Fixed inside a turning conveyor drum, this housing holds a stator 240 mm in diameter and 175 long, and as part of the drum's supporting beam it takes 2.0 kN m of bending and up to 1,420 N m of torque. From its face on the front flange, the stator lies at 68 to 243 mm, with winding heads 223 mm across, and a rear shield seats at 339 mm; flange and shield both bring 249 mm spigots and holes for M8 screws on a 276 mm circle, 60 degrees apart from 90 degrees. Oil poured from above must reach both winding heads and drain, the drive must pass a 330 mm ring, and of the 600 a year the one drawn is an unloaded exhibit, to be seen into from the top round to the front at 90 degrees.

Whole, the housing is a stiff tube: at its 264 mm waist, with a 12 mm wall, the belt bends it with about 3.5 MPa. Cast iron is ample, and sand casting round a core gives the stepped inside.

The stator slides in from the front against a shoulder of 237 mm, which stops the core but lets the rear winding head through. It is bonded to the ground seat; 32 N m on that area is less than 0.01 MPa. Between seat and spigots the bore is relieved to 257 mm, so only the seats need close boring. The outside grows to 280 mm there to keep the wall.

Both ends widen to 300 mm for six M8 threads, 23 mm deep, and still pass the ring with 15 mm all round. Three 25 mm holes near each end, one close to the top and one close to the bottom, let oil in and out at the winding heads.

For the exhibit a quarter is milled away last, after all boring. It takes one thread at each end and halves another.

The part in CadQuery (millimetres):

```python
"""Motor housing. z = 0 is the face on the motor flange."""

import cadquery as cq

EDGE = 1
PITCH = {5: 0.8, 6: 1, 8: 1.25, 10: 1.5, 12: 1.75, 16: 2}  # ISO 261 coarse
SHELL_D = 400
GEAR_FACE_X = -84
CUT_ARC = 90  # the open quarter, from the top to the front
FLANGE_D = 300
FLANGE_T = 13
MOTOR_SPIGOT_D = 249
MOTOR_X = (GEAR_FACE_X + FLANGE_T, 268)
MOTOR_WAIST_D, MOTOR_WAIST_X, MOTOR_STEP_D, MOTOR_STEP_X, MOTOR_COLLAR_X = 264, (14, 185), 280, (-23, 230), (-41, 240)
MOTOR_RELIEF_D, STATOR_SEAT_END_X = 257, 198
MOTOR_SCREWS, MOTOR_CIRCLE, MOTOR_THREAD_L = 6, 276, 23  # M8
OIL_HOLE_D, OIL_HOLE_X, OIL_HOLE_ANGLES = 25, (-8, 216), (161, 251, 341)
CORE_X = -3
CORE_L = 175
STATOR_D = 240
STATOR_BORE = 156
STATOR_STOP_D, STATOR_RELIEF_W = 237, 3  # the shoulder that the core is pushed against


def evenly(count, first=0):
    return [first + 360 * k / count for k in range(count)]


def outline(*corners, zero=0):
    """A closed outline through (r, z) corners, with z counted from zero. A third number rounds the corner, or chamfers it if negative."""
    points = [(c[0], c[1] - zero) for c in corners]
    sketch = cq.Sketch().polygon(points + points[:1])
    for r, z, size in (c for c in corners if len(c) == 3):
        corner = sketch.reset().vertices(cq.selectors.NearestToPointSelector((r, z - zero, 0)))
        sketch = corner.fillet(size) if size > 0 else corner.chamfer(-size)
    return sketch.reset()


def tapped(d, depth):
    """A blind thread from z = 0 downward, drilled three pitches deeper, with the drill's point."""
    core_d = round(d - PITCH[d] + 0.01, 1)
    core_depth = depth + 3 * PITCH[d]
    return (
        cq.Workplane("XZ")
        .polyline([
            (0, 0), (d / 2, 0), (d / 2, -depth), (core_d / 2, -depth),
            (core_d / 2, -core_depth), (0, -core_depth - 0.3 * core_d),
        ])
        .close()
        .revolve(360, (0, 0, 0), (0, 1, 0))
    )


MOTOR_HOLE_ANGLES = evenly(MOTOR_SCREWS, CUT_ARC)
MOTOR_L = MOTOR_X[1] - MOTOR_X[0]


def motor_housing_section():
    """The section of the housing."""
    front, rear, (collar_0, collar_1), edge = *MOTOR_X, MOTOR_COLLAR_X, -0.5
    rim_r, step_r, waist_r, relief_r = (d / 2 for d in (FLANGE_D, MOTOR_STEP_D, MOTOR_WAIST_D, MOTOR_RELIEF_D))
    spigot_r, stop_r, seat_r, stop = MOTOR_SPIGOT_D / 2, STATOR_STOP_D / 2, STATOR_D / 2, CORE_X + CORE_L
    groove_r = (STATOR_D + EDGE) / 2
    return outline(
        (rim_r, front, edge), (rim_r, collar_0), (step_r, MOTOR_STEP_X[0], 6),
        (step_r, MOTOR_WAIST_X[0] - 6, 3), (waist_r, MOTOR_WAIST_X[0], 3),
        (waist_r, MOTOR_WAIST_X[1], 3), (step_r, MOTOR_WAIST_X[1] + 6, 3),
        (step_r, MOTOR_STEP_X[1], 3), (rim_r, collar_1), (rim_r, rear, edge),
        (spigot_r, rear, edge), (spigot_r, collar_1), (relief_r, collar_1 - 4, 3),
        (relief_r, STATOR_SEAT_END_X + 4, 3), (stop_r, STATOR_SEAT_END_X),
        (stop_r, stop), (groove_r, stop), (groove_r, stop - STATOR_RELIEF_W), (seat_r, stop - STATOR_RELIEF_W),
        (seat_r, CORE_X + 2), (relief_r, CORE_X - 2, 3), (relief_r, collar_0 + 4, 3),
        (spigot_r, collar_0), (spigot_r, front, edge),
        zero=MOTOR_X[0],
    )


housing = cq.Workplane("XZ").placeSketch(motor_housing_section()).revolve(360, (0, 0, 0), (0, 1, 0))

# a thread in each end
threads = (
    tapped(8, MOTOR_THREAD_L)
    .translate((MOTOR_CIRCLE / 2, 0, MOTOR_L))
    .mirror("XY", (0, 0, MOTOR_L / 2), union=True)
)
for angle in MOTOR_HOLE_ANGLES:
    housing = housing.cut(threads.rotate((0, 0, 0), (0, 0, 1), angle))

# oil reaches the winding heads and drains again
oil_holes = (
    cq.Workplane("YZ", origin=(STATOR_BORE / 2, 0, 0))
    .pushPoints([(0, x - MOTOR_X[0]) for x in OIL_HOLE_X])
    .circle(OIL_HOLE_D / 2)
    .extrude(MOTOR_STEP_D - STATOR_BORE)
)
for angle in OIL_HOLE_ANGLES:
    housing = housing.cut(oil_holes.rotate((0, 0, 0), (0, 0, 1), angle))

quarter = cq.Workplane("XY").box(SHELL_D, SHELL_D, MOTOR_L, centered=False)
result = housing.cut(quarter)
```
